A visitor holds a plastic ball on a cord, and a robot leads the visitor by it. This piece sits inside the ball and joins it to the cord.

- The ball weighs 8 g and has a bore from below, 14.3 mm across and 21 mm deep to a flat end. A 2.5 mm hole goes on through the top.
- The cord is 2 mm braided polyester. It enters from the top and ends in a knot 5 mm across, which must not stand out below.
- Ball and piece together should weigh about 30 g, so that the cord stays taut on its reel.
- A tug of 90 N must not part them, even if the glue has failed.
- The cord moves at every use and must not chafe.
- Hands touch the lower end. Ten a year.

Weight comes first: the ball lacks about 22 g, and the bore holds little more than 3 cm³. In aluminium the piece would weigh 8 g. In stainless steel its 2.9 cm³ weighs 23 g, and it does not rust in damp hands.

It is a plain cylinder, 14 × 21 mm, that fills the bore and ends flush. The cord runs down a 2.2 mm hole to a pocket 7 mm wide and 8 mm deep, where the knot lies clear of the hand. A tug pulls the knot against the pocket's floor and the piece against the bore's flat end. Both work in compression, so the glue only stops it from dropping out downward.

Each piece is turned in minutes. The edges at both ends have 0.5 mm chamfers, also where the cord enters. The piece is then tumbled, but that hardly reaches the hole's edge inside the pocket, where the knot bears. Left sharp, this edge would chafe the cord. So it has a 0.5 mm chamfer too, cut with a countersink through the pocket and polished; its mouth is 3.2 mm wide, and the 5 mm knot still bears on the floor.

The model, in CadQuery:

```python
"""Cord end. The cord passes through it and is knotted in its pocket. Its weight keeps the cord taut on the spool."""

import cadquery as cq

KNOT_HOLE = 2.2
CORD_END_D = 14
CORD_END_L = 21
CORD_END_POCKET_D = 7
CORD_END_POCKET = 8

end = (
    cq.Workplane("XY")
    .circle(CORD_END_D / 2)
    .extrude(CORD_END_L)
    .faces("<Z")
    .workplane()
    .cboreHole(KNOT_HOLE, CORD_END_POCKET_D, CORD_END_POCKET)
)
end = end.faces("<Z or >Z").edges().chamfer(0.5)
end = (
    end.edges("%CIRCLE")
    .edges(cq.selectors.RadiusNthSelector(0))
    .edges("<Z")
    .chamfer(0.5)  # above the knot: countersunk through the pocket and polished
)

result = end
```
